The user of an oil-mist lubricator sets the drip rate with a screwdriver. This part does the metering, inside a brass gland. Datum: the upper edge of the seat hole, with the part shut.

- Seat hole: 2.0 diameter, running 4.9 down.
- Above it a 5.1 bore reaches 7.7 up and takes a 3.5 × 1 O-ring. Oil enters this bore through a 1.5 cross hole centred 1 up.
- An M7 × 0.5 female thread runs from 10.3 to 17.5 up.
- A circlip at 17.5 up must stop the part after 2 mm of opening, with the O-ring still in its bore.
- It must shut fully, and regulate single drops over about four turns.
- The O-ring's friction is to hold the setting.
- Oil up to 25 bar, 5 to 50 °C. Yearly need: 3,000.

Shutting and metering want different shapes, so the tip has both. A 45° cone seals on the edge of the 2 mm hole. Below it a slender point, 3 mm long, tapers by 3° a side from 1.98 to 1.67 mm and stays in the hole throughout.

One turn lifts it 0.5 mm and opens about 0.2 mm²; four turns open about 0.7 mm². That is fine enough to count drops.

Above the cone the shank is only 3 mm thick, so oil from the cross hole can flow round it. It then widens to 5 mm, with the O-ring groove from 3.8 to 5.3 mm above the seat. At full lift the ring ends at 7.3 mm, still inside its bore.

The M7 × 0.5 thread is 5 mm long. Its top stands at 15.5 mm, so it meets the circlip after 2 mm. A 1.5 mm slot takes the screwdriver. Everything else is round, so the part is turned from brass bar.

CAD program (OpenSCAD, mm):

```openscad
// Needle, drawn shut and point down. z = 0 lies 9 mm above the brief's datum, the upper edge of the seat hole.

$fn = 96;
eps = 0.01;

SQUEEZE = 0.2;

NEEDLE_THREAD_D = 7;
NEEDLE_THREAD_PITCH = 0.5;
NEEDLE_THREAD_LENGTH = 5;
NEEDLE_RING_BORE = 3.5;
NEEDLE_RING_CORD = 1;
NEEDLE_RING_GLAND = NEEDLE_RING_BORE + 2 * (1 - SQUEEZE) * NEEDLE_RING_CORD;
NEEDLE_RING_WIDTH = 1.5 * NEEDLE_RING_CORD;
NEEDLE_RING_Z = -5.2;
NEEDLE_SEAT_D = 2;
NEEDLE_SEAT_Z = -9;
NEEDLE_TOP = 6.5;
FEED_Z = -8;
NEEDLE_POINT = 3;
NEEDLE_TAPER = 3;

function lean(height, angle) = abs(height) * tan(angle);

// The outline of a male thread, from its tip up to a shoulder at z.
function stud(d, pitch, length, z = 0) = [
    [d / 2 - 0.7 * pitch, z - length],
    [d / 2, z - length + 1.2 * pitch],
    [d / 2, z]
];

// The solid between an outline and the axis.
module cored(outline) {
    rotate_extrude()
        polygon([
            [0, outline[0][1]],
            each outline,
            [0, outline[len(outline) - 1][1]]
        ]);
}

module groove(root, z, width) {
    rotate_extrude()
        translate([root / 2, z])
            square([6, width]);
}

NEEDLE_R = NEEDLE_RING_GLAND / 2 - 0.05;
NEEDLE_SLOT = [1.5, 1.5];  // width, depth
NEEDLE_ROOT = NEEDLE_SEAT_D / 2 - 0.01;  // the slender point meters the drops; the cone above it shuts the seat
NEEDLE_OUTSIDE = [
    [NEEDLE_ROOT - lean(NEEDLE_POINT, NEEDLE_TAPER), NEEDLE_SEAT_Z - NEEDLE_POINT],
    [NEEDLE_ROOT, NEEDLE_SEAT_Z - 0.01],
    [NEEDLE_SEAT_D / 2 + 0.5, NEEDLE_SEAT_Z + 0.5],
    [NEEDLE_SEAT_D / 2 + 0.5, FEED_Z + 1],
    [NEEDLE_R, FEED_Z + 2],
    [NEEDLE_R, NEEDLE_TOP - NEEDLE_THREAD_LENGTH],
    each stud(NEEDLE_THREAD_D, NEEDLE_THREAD_PITCH, NEEDLE_THREAD_LENGTH, NEEDLE_TOP)
];

module needle() {
    difference() {
        cored(NEEDLE_OUTSIDE);
        groove(NEEDLE_RING_BORE, NEEDLE_RING_Z, NEEDLE_RING_WIDTH);
        translate([-NEEDLE_THREAD_D, -NEEDLE_SLOT[0] / 2, NEEDLE_TOP - NEEDLE_SLOT[1]])
            cube([2 * NEEDLE_THREAD_D, NEEDLE_SLOT[0], NEEDLE_SLOT[1] + eps]);
    }
}

needle();
```
